- Guides a height-adjustable carriage on a fixed column; one sits in each end of the carriage's steel tube.
- Column: zinc-plated steel, 60.3 × 31.75 mm, corner radius 7, true within 0.3 mm.
- Carriage tube: outside 73.0 × 44.45 mm, 147 mm long. Each end has a milled seat 68 × 39.4 mm, corner radius 6, 23 mm deep. Datum: the tube's end face.
- The tube's wide back wall has an M3 tapped hole on its centre line, 11 mm from the datum. An M3 × 5 screw there reaches 2.5 mm past the wall.
- Moments on the carriage: up to 38 N m forward and 55 N m sideways.
- Moved by hand a few times a day, without grease.
- 400 a year.

Dry sliding on zinc-plated steel suits acetal. At 400 a year a mould wouldn't pay, so each liner is milled from plate and turned over once to remove the holding stock.

A 3 mm flange, as large as the tube outside, lies on its end face and takes the push along the column. The spigot goes 22 mm into the 23 mm seat, so the flange always lands first. It has 0.08 mm play a side in the seat, and 0.25 mm a side on the column, which allows for the tube's tolerance. That leaves walls of 3.5 mm.

The liners' middles are 128 mm apart, so 55 N m press with 430 N. On the narrow face, about 18 × 25 mm of flat, that is 1 N/mm², which acetal bears easily.

A 3.4 mm cross hole takes the screw's tip, which keeps the liner from being drawn out and ends 1 mm short of the bore.

CAD program (CadQuery, mm):

```python
"""Liner."""

import cadquery as cq

COLUMN_W = 60.325
COLUMN_D = 31.75
COLUMN_R = 7
LINER_PLAY = 0.25
LINER_SEAT_PLAY = 0.08
SLEEVE_W = 73.025
SLEEVE_D = 44.45
SLEEVE_R = 6
LINER_H, LINER_FLANGE, LINER_SCREW, LINER_HOLE = 22, 3, 11, 3.4
SEAT_W = 68
SEAT_D = 39.4


def column(grow, z0, z1):
    return (
        cq.Workplane("XY", origin=(0, 0, z0))
        .rect(COLUMN_W + 2 * grow, COLUMN_D + 2 * grow)
        .extrude(z1 - z0)
        .edges("|Z")
        .fillet(COLUMN_R + grow)
    )


flange = (
    cq.Workplane("XY")
    .rect(SLEEVE_W, SLEEVE_D)
    .extrude(-LINER_FLANGE)
    .edges("|Z")
    .fillet(SLEEVE_R)
)
seat = (
    cq.Workplane("XY")
    .rect(SEAT_W - 2 * LINER_SEAT_PLAY, SEAT_D - 2 * LINER_SEAT_PLAY)
    .extrude(LINER_H)
    .edges("|Z")
    .fillet(SLEEVE_R)
)
screw_hole = (
    cq.Workplane("XZ", origin=(0, 0, LINER_SCREW))
    .circle(LINER_HOLE / 2)
    .extrude(-SLEEVE_D)
)

liner = (
    flange.union(seat)
    .cut(column(LINER_PLAY, -LINER_FLANGE, LINER_H))
    .cut(screw_hole)
)

result = liner
```
